Inside each boom of a drone two motor controllers must be fixed beside a round carbon tube. They have flat backs, the tube doesn't, so something has to go between. All sizes are in mm from the tube's axis, with y outboard and z up.
- The tube is 16 across. Collars leave 171 of it free.
- The controllers are 50 long, 16 high and 10 wide, and weigh 24 g each. They stand end to end, 58 between their middles, with their lower edges at z = -6. Their backs are bedded in silicone and their cooling fins face outboard.
- The boom's inner wall lies at y = 22.6, and air must pass between it and the fins.
- Left and right booms are mirrored.
- Two per aircraft: 300 a year.

Space outboard is the scarce thing here, so the rail must bring the controllers as close to the tube as it can. Its flat face lies at y = 9.5, only 1.5 mm beyond the tube. The controllers then end at about 19.6 and leave 3 mm for air.

The back is hollowed to a radius of 8.1 mm, which leaves 0.1 mm for adhesive and lines the rail up along the tube by itself. It is 1.4 mm thick in the middle and about 3.5 mm at its edges.

At 11 mm high and 100 mm long it backs most of both controllers, which stand out by 4 mm at each end. That is ample for 48 g. The rail is the same from end to end and above and below, so one piece serves both booms. Sintered PA12 keeps the controllers insulated from the conductive carbon tube.

The part in build123d (millimetres):

```python
"""Controller rail. A flat seat along the tube for both controllers.

The tube's axis runs along x at y = 0, z = -31 here, so the brief's heights are 31 more than the program's.
"""

from build123d import *

GLUE = 0.1  # bond line
BOOM_Z = -31
BOOM_TUBE = (16, 14, 780)
ESC_RAIL, ESC_RAIL_Y = (100, 4, 11), 9.5  # their seat on the tube, and its face


def along_boom(x):
    return Location((x, 0, BOOM_Z), (0, 90, 0))


with BuildPart() as part:
    with Locations((0, ESC_RAIL_Y, BOOM_Z)):
        Box(*ESC_RAIL, align=(Align.CENTER, Align.MAX, Align.CENTER))
    with Locations(along_boom(0)):
        Cylinder(BOOM_TUBE[0] / 2 + GLUE, ESC_RAIL[0], mode=Mode.SUBTRACT)

result = part.part
```
